In a clay cartridge, compressed air pushes the paste out. This part keeps air and clay apart and travels down the pipe as it empties.

- Pipe: stock PVC, bore anywhere from 57 to 58.3 mm.
- Seal: a stock U-cup 58 × 48 × 5.5 mm, open toward the air.
- Closed length inside, floor to lid: 213 mm. At least 0.35 litre must remain for clay.
- Lid: flat, with a 44 mm stub that reaches 6 mm into the pipe. Air enters through its middle.
- Air at 5 bar, so up to 1.3 kN of push.
- It must not tilt and jam.
- The spent piston has to be drawn out from the air side.
- Wet, gritty clay; washed after use.
- 2,000 a year.

Acetal slides on PVC, takes up little water and turns cleanly from rod.

The narrowest pipe sets the diameter: 56.8 mm passes a 57 mm bore with 0.2 mm to spare. In the widest pipe the play is 1.5 mm, and a length of 55 mm holds the tilt to about 1.6°. The seal's lip bridges the gap. The piston leaves 213 − 55 = 158 mm for clay, or 0.42 litre at a 58 mm bore.

The air side is hollowed to 48 mm, which saves weight and lets the lid's stub sink in. A 20 mm crown stays solid. The seal groove, 6 mm wide with a 48 mm floor, lies 5 mm from the clay face, wholly within the crown, so the hollow doesn't thin the wall behind it.

A blind M8 thread, 10 mm deep in the crown, takes a rod that pulls the piston out. Its drilled hole stops 6 mm short of the clay.

The model, in OpenSCAD:

```openscad
// Piston. Parts the air from the clay: 5 bar push it with 1.3 kN.

$fn = 96;
eps = 0.01;

piston_r = 28.4;
piston_long = 55;
piston_cup = 24;
piston_crown = 20;
piston_ring_at = 8;
piston_groove = 24;
piston_groove_w = 6;
puller_d = 8;
puller_pitch = 1.25;
puller_deep = 10;
rim_edge = 1;
cup_edge = 0.5;

module ring(inner, outer, z0, z1) {
    rotate_extrude()
        translate([inner, z0])
            square([outer - inner, z1 - z0]);
}

// A hole that goes down from the origin
module drilled(d, deep) {
    translate([0, 0, -deep])
        cylinder(d = d, h = deep + eps);
}

module tapped(d, pitch, deep) {
    drilled(d, deep);
    drilled(d - pitch, deep + 3 * pitch);
}

module piston_outline() {
    polygon([
        [0, 0],
        [piston_r - rim_edge, 0],
        [piston_r, rim_edge],
        [piston_r, piston_long - rim_edge],
        [piston_r - rim_edge, piston_long],
        [piston_cup + cup_edge, piston_long],
        [piston_cup, piston_long - cup_edge],
        [piston_cup, piston_crown],
        [0, piston_crown]
    ]);
}

difference() {
    rotate_extrude()
        piston_outline();

    ring(piston_groove, piston_r + 1,
         piston_ring_at - piston_groove_w / 2,
         piston_ring_at + piston_groove_w / 2);

    // a threaded rod draws the spent piston out
    translate([0, 0, piston_crown])
        tapped(puller_d, puller_pitch, puller_deep);
}
```
